Each side of a robot's forearm has a cast cover over its belt or cables. Something must seal the joint between cover and forearm, both machined flat.

Datum: the wrist's tilting axis, x toward the tool.

- Cover's rim: 4 mm wide. Its outer line joins a 54 mm radius about (0, 0) to 30 mm radii about (−347, 24) and (−347, −24) by tangents.
- Twelve M4 screws pass through: (−372, 0), (49, 0), and y = ±49 at x = −325, −240, −155, −70 and 0. The cover has a boss of 8 mm radius round each. The three nearest the datum are cut back to 43 mm from it, as on the belt's side a reducer's flange stands there on the forearm's face: 96 mm in diameter, with flats 84 mm apart that face these bosses.
- The cover is to stand 0.8 mm off the forearm. Nothing but the seal lies between their faces.
- Coolant and metal dust outside, a little grease inside; IP65.
- The same piece should fit both sides.
- 1,600 a year.

With 0.8 mm between the faces, a 1 mm sheet is squeezed by a fifth. No stop sets that gap, so the screws are tightened crosswise, a little at a time, until it is 0.8 mm all round. Nitrile rubber stands both the coolant and the grease.

The band follows the rim and overlaps it by 0.5 mm outside and inside. At 5 mm wide it still covers the full 4 mm rim if it is laid slightly off. A plain band would be cut open by the screw holes, which lie about 5 mm inside the outer line. So round each 4.5 mm hole the rubber widens inward to a radius of 5.5 mm, leaving 3.2 mm between hole and inside. The cover's bosses press these lands.

The shape is symmetrical about its long axis, so it can be turned over and one piece serves both sides. It has a single thickness and no moulded lip, which lets a steel-rule die cut outline, window and holes in one stroke. Such a die is cheap enough for 1,600 a year.

The model, in build123d:

```python
"""Fork gasket, lying on z = 0. Here x counts from the elbow's axis: the wrist's tilting axis is at x = 805 (FOREARM)."""

import math
from typing import NamedTuple
from build123d import *

FOREARM = 805
GASKET, GASKET_GAP = 1, 0.8
PITCH = {3: 0.5, 4: 0.7, 5: 0.8, 6: 1, 8: 1.25, 10: 1.5, 12: 1.75, 16: 2}
CLEARANCE = {3: 3.4, 4: 4.5, 5: 5.5, 6: 6.6, 8: 9, 10: 11, 12: 13.5, 16: 18}
COUNTERBORE = {3: 6.5, 4: 8, 5: 10, 6: 11, 8: 15, 10: 18, 12: 20}
FORK_SIDE = 57
FORK_COVER = [(458, -24, 30), (FOREARM, 0, 54), (458, 24, 30)]
FORK_COVER_WALL = 4
FORK_SCREW_Y = 49
FORK_SCREWS = [(433, 0, 180), *((x, side * FORK_SCREW_Y, side * 90) for x in (480, 565, 650, 735, FOREARM) for side in (-1, 1)), (FOREARM + FORK_SCREW_Y, 0, 0)]  # place, and the way the cover's notch for the screw head opens, which the gasket doesn't use


def moved(plane, x=0, y=0, z=0, turn=0):
    return Plane(plane.location * Pos(x, y, z) * Rot(0, 0, turn))


def flipped(plane):
    return Plane(plane.origin, plane.x_dir, -plane.z_dir)


def polygon(corners):
    """A face through corners (x, y), each rounded by its third number."""
    runs = []
    for before, corner, after in zip(corners[-1:] + corners, corners, corners[1:] + corners[:1]):
        p = Vector(corner[:2])
        a, b = (Vector(before[:2]) - p).normalized(), (Vector(after[:2]) - p).normalized()
        r, half = (corner[2] if len(corner) > 2 else 0), math.radians(a.get_angle(b)) / 2
        runs.append([p + a * (r / math.tan(half)), p + (a + b).normalized() * (r / math.sin(half) - r), p + b * (r / math.tan(half))] if r else [p])
    edges = []
    for run, after in zip(runs, runs[1:] + runs[:1]):
        edges += [Edge.make_three_point_arc(*run)] if len(run) > 1 else []
        edges.append(Edge.make_line(run[-1], after[0]))
    return Face(Wire(edges))


def half_section(profile):
    return Plane.XZ * polygon([(d / 2, *rest) for d, *rest in profile])


def turned(profile, at=Plane.XY):
    return at * Solid.revolve(half_section(profile), 360, Axis.Z)


def tangents(circles, grow=0):
    """The straight runs (from, to) between each circle of an outline and the next."""
    runs = []
    for (x0, y0, r0), (x1, y1, r1) in zip(circles, circles[1:] + circles[:1]):
        out = math.atan2(y1 - y0, x1 - x0) - math.acos((r0 - r1) / math.hypot(x1 - x0, y1 - y0))
        runs.append([Vector(x + (r + grow) * math.cos(out), y + (r + grow) * math.sin(out)) for x, y, r in ((x0, y0, r0), (x1, y1, r1))])
    return runs


def outline(circles, grow=0):
    if len(circles) == 1:
        return Face(Wire.make_circle(circles[0][2] + grow, Plane((*circles[0][:2], 0))))
    runs, edges = tangents(circles, grow), []
    for (a, b), (c, _) in zip(runs, runs[1:] + runs[:1]):
        edges += [Edge.make_line(a, b), Edge.make_tangent_arc(b, b - a, c)]
    return Face(Wire(edges))


class Holes(NamedTuple):
    """kind: through, flat (a counterbore), reamed, tapped or tapped through."""
    at: Plane
    points: list
    d: float
    depth: float
    kind: str
    fine: float = 0

    @property
    def pitch(self):
        return self.fine or PITCH[self.d]

    @property
    def drill(self):
        """Diameter and full depth of the drilled hole."""
        d = round(self.d - self.pitch + 0.01, 1) if "tapped" in self.kind else self.d - 0.2 * (self.kind == "reamed")
        return d, self.depth + (2 * self.pitch if self.kind == "tapped" else 2 * (self.kind == "reamed"))

    def cutters(self):
        d, deep = self.drill
        end = [(d, -self.depth), (d, -deep), (0, -deep - 0.18 * d)] if deep > self.depth else [(0, -self.depth)]
        hole = turned([(0, 0), (self.d, 0), (self.d, -self.depth), *end])
        return [moved(self.at, *p) * hole for p in self.points]


class Screws(NamedTuple):
    """A screwed joint: at lies on the tapped face, and the heads bear grip above it."""
    at: Plane
    points: list
    size: int
    length: int
    grip: float
    head: str = "Cap"

    @property
    def name(self):
        return f"{self.head} screw M{self.size}x{self.length}"

    def tapped(self, through=0):
        return Holes(self.at, self.points, self.size, through or math.ceil(self.length - self.grip + 2 * PITCH[self.size]), "tapped through" if through else "tapped")

    def clear(self):
        return Holes(self.at.offset(self.grip), self.points, CLEARANCE[self.size], self.grip, "through")

    def sunk(self, depth, d=0):
        return Holes(self.at.offset(self.grip + depth), self.points, d or COUNTERBORE[self.size], depth, "flat")


def machine(*features):
    add([cutter for feature in features for cutter in feature.cutters()], mode=Mode.SUBTRACT)


UP = Plane.XY
DOWN = flipped(Plane.XY)
FORK_COVER_SCREWS = [Screws(side.offset(FORK_SIDE), [(x, y) for x, y, _ in FORK_SCREWS], 4, 14, 7 + GASKET_GAP) for side in (UP, DOWN)]
face = outline(FORK_COVER, 0.5)
thickness = GASKET
screws = FORK_COVER_SCREWS[0]
windows = [outline(FORK_COVER, -FORK_COVER_WALL - 0.5)]
tapped = ()
land = 5.5

with BuildPart() as piece:
    with BuildSketch():
        add(face)
        for window in windows:
            add(window, mode=Mode.SUBTRACT)
        if land:
            with Locations(screws.points):
                Circle(land)
            add(face, mode=Mode.INTERSECT)
        with Locations(screws.points):
            Circle(CLEARANCE[screws.size] / 2, mode=Mode.SUBTRACT)
    extrude(amount=thickness)
    if tapped:
        machine(*tapped)

result = piece.part
```
